The lid of a radio-driven inspection rover closes a box that is 200 x 490 mm outside, with walls 192 mm apart inside, and carries 2 kg of equipment or a 200 N push from a hand, outdoors in rain. Measured from the box's middle, it rests on metal blocks with M4 threads at x = ±92 and y = ±90.5, ±101.5, ±222.5 and ±233.5 mm, and on four more at x = ±92, y = ±31 mm, each with a 3 mm pin standing 2 mm proud; a foam seal 4 mm wide runs round the walls' top, and battery straps lie 1.4 mm below the lid, 48 mm from the centreline. We need 100 a year, and the lid comes off for each battery change.

The lid must stay flat enough to seal and still lift off easily. I rout it from 4 mm phenolic laminate, 200 x 490 mm, flush with the walls.

Taking a strip as wide as the 192 mm span, 200 N in the middle gives 1.5 x 200/4² = 19 MPa, well within the laminate's strength. Sag is the weaker point: pressed 48 mm off centre, the strip bends about 2 mm at 8 GPa, so the lid can come to rest on a battery strap. This needs a test.

Sixteen 4.5 mm holes take M4 screws, 8 mm from the edges. They open into the box inside the foam seal, so each screw must be the sealing kind, with an O-ring under its head. The four pins enter blind holes, 3.1 mm wide so that the lid drops over them, and 2.5 mm deep. The 1.5 mm left above them keeps water out without a seal. The upper outer edge is broken by 0.4 mm for the hands.

The model, in OpenSCAD:

```openscad
// Deck.

$fn = 96;

SIDES = [-1, 1];
BODY_W = 200;
BODY_L = 490;
PLATE = 4;
PLATE_EDGE = 0.4;
INNER_W = BODY_W - 2 * PLATE;
M4_CLEAR = 4.5;
BLOCK_T = 8;
BLOCK_X = INNER_W / 2 - BLOCK_T / 2;
SIDE_STATION = 96;
CORNER_STATION = 228;
SCREW_PAIR = 11;
AXLE_STATION = 31;  // the four blocks with pins, which tie the side walls to the lid
DOWEL_SUNK = 2.5;
DECK_DOWEL_HOLE = 3.1;
CORNER_SPOTS = [for (side = SIDES, end = SIDES) [side * BLOCK_X, end * CORNER_STATION]];
SIDE_SPOTS = [for (side = SIDES, end = SIDES) [side * BLOCK_X, end * SIDE_STATION]];
AXLE_SPOTS = [for (side = SIDES, end = SIDES) [side * BLOCK_X, end * AXLE_STATION]];

function screw_pairs(spots) =
    [for (spot = spots, end = SIDES) spot + [0, end * SCREW_PAIR / 2]];

DECK_HOLES = screw_pairs(concat(CORNER_SPOTS, SIDE_SPOTS));
eps = 0.01;

// Plate with its top outer edges chamfered
module sheet() {
    hull() {
        linear_extrude(PLATE - PLATE_EDGE)
            square([BODY_W, BODY_L], center = true);
        linear_extrude(PLATE)
            square([BODY_W - 2 * PLATE_EDGE, BODY_L - 2 * PLATE_EDGE], center = true);
    }
}

difference() {
    sheet();

    // Screw holes, right through
    for (spot = DECK_HOLES)
        translate([spot[0], spot[1], -eps])
            cylinder(d = M4_CLEAR, h = PLATE + 2 * eps);

    // Blind dowel holes in the underside
    for (spot = AXLE_SPOTS)
        translate([spot[0], spot[1], -eps])
            cylinder(d = DECK_DOWEL_HOLE, h = DOWEL_SUNK + eps);
}
```
